A cross shaft in a robot vacuum lowers and lifts a dust blade, and a pinion at each end of it drives an acetal arc, 11 teeth of a 64-tooth gear, module 0.8, 8 mm wide, at a centre distance of 31.2 mm. One of the two also meshes with the motor's acetal gear of 52 teeth, 26.4 mm away. The shaft is steel, hexagonal, 4 mm across flats, and has no bearings of its own: at each end there is only a plain 7.8 mm bore, from 8.3 to 14.5 mm outboard of the arc's inner face (its lower half only to 11.3 mm). Both arcs must move in step, through 187° of shaft turn per stroke. A jam puts 0.11 N m on one pinion. It runs dry, in dust, and 200,000 are used a year.

Both centre distances give 14 teeth. I mould pinion and journal in one piece, so that the shaft needs no bearings and can stay a plain length of bar. Nylon runs well against the acetal gears.

The teeth are 7.6 mm wide. At a jam they carry 0.108 / 0.0056 = 19 N, or about 11 MPa at the root. The journal tapers from 7.55 to 7.3 mm for draft and turns loosely in its 7.8 mm bore, which is good enough for half a turn at a time.

The hexagonal socket starts 4.2 mm across flats and narrows to 3.9 mm. The shaft enters easily and is gripped over the last 4 to 5 mm.

A tooth stands exactly on a corner of the hexagon. Two of these pinions, put on from opposite ends at the same corner, therefore line up tooth for tooth; the opposite corner works too, but the other four don't, so the assembler needs a mark on the shaft. That mark alone is not enough: the pinion too has a tooth on only two of its six corners, and at the other four the teeth stand a third of a pitch off, 0.8 mm, which is easily overlooked. The pinion therefore has a dot, 0.8 mm across and 0.3 mm deep, in the teeth's outboard face, 4.4 mm from the axis at the foot of a tooth that stands on a corner. Both pinions go on with their dots at the shaft's marked corner.

The model, in CadQuery:

```python
"""Blade pinion."""

from math import acos, cos, degrees, pi, radians, sin, sqrt
import cadquery as cq

DRAFT = 0.6
HEX_AF = 4
COARSE = 0.8
BACKLASH = 0.12
PINION_TEETH = 14


def polar(centre, radius, angle):
    return centre[0] + radius * cos(radians(angle)), centre[1] + radius * sin(radians(angle))


LINK_Y = (127, 135)
GUIDE_Y = (135.3, 141.5)
JOURNAL_D = 7.4


def teeth(module, count, z0, z1):
    """A 20 degree involute gear with a tooth on +x."""
    pitch = module * count / 2
    base, tip, root = pitch * cos(radians(20)), pitch + module, pitch - module * 1.25
    involute = lambda r: sqrt((r / base) ** 2 - 1) - acos(base / r)
    half = lambda r: degrees((module * pi / 2 - BACKLASH / 2) / (2 * pitch) + involute(pitch) - involute(max(r, base)))
    at = lambda k, r, way: polar((0, 0), r, 360 * k / count + way * half(r))
    middle = (base + tip) / 2

    gear = cq.Workplane("XY", origin=(0, 0, z0)).moveTo(*at(0, root, -1))
    for k in range(count):
        if k:
            gear = gear.lineTo(*at(k, root, -1))
        gear = (
            gear.lineTo(*at(k, base, -1))
            .threePointArc(at(k, middle, -1), at(k, tip, -1))
            .lineTo(*at(k, tip, 1))
            .threePointArc(at(k, middle, 1), at(k, base, 1))
            .lineTo(*at(k, root, 1))
        )
    return gear.close().extrude(z1 - z0)


width, length = LINK_Y[1] - LINK_Y[0], GUIDE_Y[1] - LINK_Y[0]

journal = (
    cq.Workplane("XY", origin=(0, 0, width))
    .circle((JOURNAL_D + 0.15) / 2)
    .extrude(length - width, taper=1)
)
hexagon = (
    cq.Workplane("XY", origin=(0, 0, 0.4))
    .polygon(6, 2 * (HEX_AF + 0.2) / sqrt(3))
    .extrude(length - 0.4, taper=DRAFT)
)
# a dot marks a tooth that stands on a corner of the hexagon
dot = cq.Workplane("XY", origin=(4.4, 0, width)).circle(0.8 / 2).extrude(-0.3, taper=DRAFT)

pinion = teeth(COARSE, PINION_TEETH, 0.4, width).union(journal).cut(hexagon).cut(dot)

result = pinion
```
